Inside the robot's hollow lower arm a cable conduit needs a fixed point, out where the casting has no threads.

Datum: the shoulder axis on the arm's machined floor; x along the arm, y toward its back. The floor is flat to 89 mm radius; beyond that the casting falls away, and lies 4 to 5 mm lower round x = 140. It has M6 threads, 13 mm deep, at (77, 2) and (64, 28). The first screw also holds a cable clip, on top.

The bought conduit support has a foot of 18 mm (x) by 48 mm (y), with two M5 inserts, 16 mm to each side of its middle in y. That middle belongs at (140, 45). Arm screws with 26 mm washers at (8, 48) and (41, −27) must stay free. At x = 140 the arm is open from y = −45 to 110.

The conduit pulls with up to 50 N, any way. Cables lie close by. 300 a year.

The support stands 58 mm beyond the flat floor, so the bracket is a cantilever: a flat plate of 5 mm S235, laser-cut to a five-cornered outline.

Its weakest section runs through the two M6 holes, where about 37 mm of width is left. The conduit acts 76 mm away, so the stress is 50 × 76 / (37 × 5² / 6) = 25 MPa, low for mild steel.

Under the far end there are only 4 to 5 mm of air, too little for an M5 cap head. The support's screws therefore come from below into countersunk holes and lie flush.

The plate's end reaches at least 1 mm past each side of the support's foot. Only at (150, 70) does the plate's rounded corner cut in under the foot's square one, by 1 mm; the foot bears on all the rest. Its near end stops well short of the arm screws' washers. The corners have 6 mm radii, and the plate is tumbled and powder-coated, so that no sharp edge meets a cable.

The model, in build123d:

```python
"""Conduit bracket."""

import math
from collections import namedtuple
from build123d import *

Holes = namedtuple("Holes", "face spots kind size depth sink", defaults=(0,))
X, Y, Z = Vector(1, 0, 0), Vector(0, 1, 0), Vector(0, 0, 1)


def face(origin, normal, x_dir=None):
    return Plane(origin, x_dir or (Y if abs(Vector(normal).X) > 0.99 else X), normal)


def level(z, x=0, y=0):
    return face((x, y, z), Z)


def under(z, x=0, y=0):
    return face((x, y, z), -Z)


def grid(xs, ys):
    return [(x, y) for x in xs for y in ys]


PITCH = {3: 0.5, 4: 0.7, 5: 0.8, 6: 1, 8: 1.25, 10: 1.5, 12: 1.75, 14: 2, 16: 2, 20: 1.5, 32: 1.5, 40: 1.5}  # M20 to M40: gland threads, EN 60423
CLEAR = {3: 3.4, 4: 4.5, 5: 5.5, 6: 6.6, 8: 9, 10: 11, 12: 13.5, 14: 15.5, 16: 18}
SINK = {3: 6.5, 4: 8, 5: 10, 6: 11, 8: 15, 16: 34}
COUNTERSINK = 2.24
ARM_FLOOR = 128
SUPPORT_AT = (140, 45)
SUPPORT_LONG = 18
SUPPORT_WIDE = 48
CONDUIT_BRACKET = 5
BRACKET_TAPS = Holes(level(ARM_FLOOR), [(77, 2), (64, 28)], "tap", 6, 13)


def figure(corners):
    """A closed outline through (x, y) corners; a third number rounds that corner."""
    with BuildSketch() as sketch:
        with BuildLine():
            Polyline([c[:2] for c in corners], close=True)
        make_face()
        for x, y, r in (c for c in corners if len(c) > 2):
            fillet(sketch.vertices().sort_by_distance((x, y, 0))[0], r)
    return upward(sketch.face())


def upward(outline):
    return outline if outline.normal_at().Z > 0 else -outline


def disc(r, x=0, y=0):
    return Face(Wire.make_circle(r, level(0, x, y)))


def pad(outline, plane, high, taper=0, edge=0, mode=Mode.ADD):
    """Extrudes an outline from a plane, with draft, and rounds its far edge."""
    with BuildPart() as part:
        extrude(plane * outline, high, taper=taper)
        if edge:
            fillet(part.faces().sort_by(Axis(plane.origin, plane.z_dir))[-1].outer_wire().edges(), edge)
    return add(part.part, mode=mode)


def turned(profile, plane=Plane.XY, mode=Mode.ADD):
    """Revolves (radius, height) corners about the plane's normal."""
    return revolve(plane.location * (Plane.XZ * figure(profile)), Axis(plane.origin, plane.z_dir), mode=mode)


def drill_size(h):
    return CLEAR[h.size] if h.kind in ("clear", "countersunk") else h.size - PITCH[h.size] if "tap" in h.kind else h.size


def drill_depth(h):
    return h.depth + (2 * PITCH[h.size] if h.kind == "tap" else 0)


def drill(*patterns):
    """Holes; threads are plain, at the major diameter."""
    holes = []
    for h in patterns:
        r, deep = drill_size(h) / 2, drill_depth(h)
        wide = h.size / 2 if "tap" in h.kind else r
        mouth = [(SINK[h.size] / 2, 1), (SINK[h.size] / 2, -h.sink), (wide, -h.sink)] if h.sink else [(wide, 1)]
        if h.kind == "countersunk":
            head = COUNTERSINK * h.size / 2
            mouth = [(head, 1), (head, 0), (r, r - head)]
        core = [(r, -h.depth), (r, -deep)] if h.kind == "tap" else []
        point = r * math.tan(math.radians(30 if h.kind == "ream" else 20)) * (h.kind in ("tap", "drill", "ream"))
        with BuildPart() as tool:
            turned([(0, 1), *mouth, (wide, -h.depth), *core, (0, -deep - point)])
        holes += [place * tool.solid() for place in seats(h)]
    add(holes, mode=Mode.SUBTRACT)


def seats(h, rise=0):
    """The places of a pattern's screws, so far above its face."""
    return [h.face.location * Pos(x, y, rise) for x, y in h.spots]


def plate(outline, thick, *holes, plane=Plane.XY):
    """A flat plate with round holes: (diameter, spots)."""
    pad(outline.cut(*[disc(d / 2, x, y) for d, spots in holes for x, y in spots]).face() if holes else outline, plane, thick)


SUPPORT_TAPS = Holes(under(0), grid((0,), (-16, 16)), "tap", 5, 7.5)
SUPPORT_HOLES = Holes(under(0, *SUPPORT_AT), SUPPORT_TAPS.spots, "countersunk", 5, CONDUIT_BRACKET)

(x, y), (near, far), long, wide = SUPPORT_AT, BRACKET_TAPS.spots, SUPPORT_LONG / 2 + 1, SUPPORT_WIDE / 2 + 1
corners = [(near[0] - 6, near[1] - 12), (x + long, y - wide - 2), (x + long, y + wide), (x - long, y + wide), (far[0] - 15, far[1] + 6)]
with BuildPart() as part:
    plate(figure([(*corner, 6) for corner in corners]), CONDUIT_BRACKET, (CLEAR[6], BRACKET_TAPS.spots))
    drill(SUPPORT_HOLES)

result = part.part
```
